- Purpose: keep a ball bearing's outer ring clamped in an aluminium motor flange, even when the warm seat has lost its grip.
- Datum: rear face of the flange's bearing boss, shaft axis.
- Bearing: outside 80 mm, standing 0.2 mm proud of the boss. Its outer ring's face runs from 69 mm to 78 mm in diameter; its seal lies inside that.
- Flange: four M4 threads, 9 mm deep, on a 92 mm circle at 45°.
- A 50 mm shaft collar turns in the middle.
- Load: 343 N along the shaft, away from the flange.
- Room: the rotor turns 5.7 mm behind the boss; winding parts begin at a diameter of 120 mm.
- Dry, inside a sealed motor, about 100 °C. 6,000 a year.

This is a flat ring in a narrow gap, so I blank it from 4 mm S235 and zinc-plate it. Resting on the proud bearing, it ends 4.2 mm behind the boss and leaves 1.5 mm to the rotor. Raised screw heads would use that up; the four M4 heads are countersunk flush instead, and each carries only 86 N of the axial load.

The 71 mm bore puts the ring on 3.5 mm of the outer ring's face and keeps it off the seal. The outside is 108 mm: 3.5 mm of metal remains beyond each countersink, and the winding is 6 mm away.

The plate touches the bearing before the boss, so the screws' pull clamps the ring first.

The model, in OpenSCAD:

```openscad
// Bearing retainer. It clamps the front bearing's outer ring against its shoulder, so that the ring neither shuttles nor creeps.
// Its origin lies on the shaft's axis at the bearing's rear face, 0.2 mm behind the boss; z points away from the flange.

$fn = 192;

CLEAR = 4.5;  // clearance hole, M4
SINK_D = 8.96;  // ISO 10642 head, M4
RETAINER_D = 108;
RETAINER_BORE = 71;
RETAINER_T = 4;
RETAINER_PCD = 92;

eps = 0.01;


module washer(bore, d, t) {
    linear_extrude(t)
        difference() {
            circle(d = d);
            circle(d = bore);
        }
}


// A through hole with a 90 degree countersink, its top at z = 0.
module countersunk_hole(d, sink_d, t) {
    sink = (sink_d - d) / 2;
    translate([0, 0, -t - eps])
        cylinder(d = d, h = t + 2 * eps);
    translate([0, 0, -sink])
        cylinder(r1 = d / 2, r2 = sink_d / 2 + eps, h = sink + eps);
}


difference() {
    washer(RETAINER_BORE, RETAINER_D, RETAINER_T);
    for (angle = [45 : 90 : 315])
        rotate([0, 0, angle])
            translate([RETAINER_PCD / 2, 0, RETAINER_T])
                countersunk_hole(CLEAR, SINK_D, RETAINER_T);
}
```
